- Keeps a cold plate from chilling the metal deck below it in a sample cooler.
- Datum: the cooler's centre, on the deck. The cold plate's underside is 25 mm above the deck.
- A round wall with an inner diameter of 406 mm stands on the deck.
- In the centre is a bearing flange 72 mm across, whose screw heads end 8.5 mm above the deck.
- A flat drip mat, 5 mm thick, lies on top of this part and passes over those heads. Drips run onto the mat from a trough whose floor is 16 mm high.
- Four posts, 12 mm across, stand at (±100, ±45), and an 11.9 mm drain fitting at (110, 132).
- The plate runs at about 2 °C in a room at 23 °C, with condensation.
- 300 a year.

The neighbours leave a narrow band for the thickness. The pad must be thicker than 8.5 mm, or the drip mat would lie on the screw heads. With the mat it must stay under 16 mm, or drips would not run in from the trough. A 10 mm pad meets both.

It also insulates well enough. Foam at 0.036 W/m K over 0.125 m² passes 0.45 W/K, so about 9 W crosses at a difference of 21 K.

I choose closed-cell foam, which doesn't soak up condensation. The disc is 406 mm across and fills the wall. The centre hole is 76 mm and clears the flange by 2 mm all round. The five small holes are 11.5 mm, slightly tight on posts and drain, so that water can't easily creep down beside them. A steel-rule die cuts outline and holes in one stroke, and the pad is glued flat to the deck.

The part in CadQuery (millimetres):

```python
"""Insulation."""

import cadquery as cq

SIDES = (-1, 1)

RIM_R = 205
RIM_T = 2
FOAM_T = 10
HOUSING_WAY = 76
CHILLER_SCREWS = [(i * 100, j * 45) for i in SIDES for j in SIDES]
CHILLER_DRAIN = (110, 132)

eye = HOUSING_WAY
t = FOAM_T

pad = (
    cq.Workplane("XY")
    .circle(RIM_R - RIM_T)
    .circle(eye / 2)
    .extrude(t)
    .faces(">Z")
    .workplane(origin=(0, 0, t))
    .pushPoints([*CHILLER_SCREWS, CHILLER_DRAIN])
    .hole(11.5)
)

result = pad
```
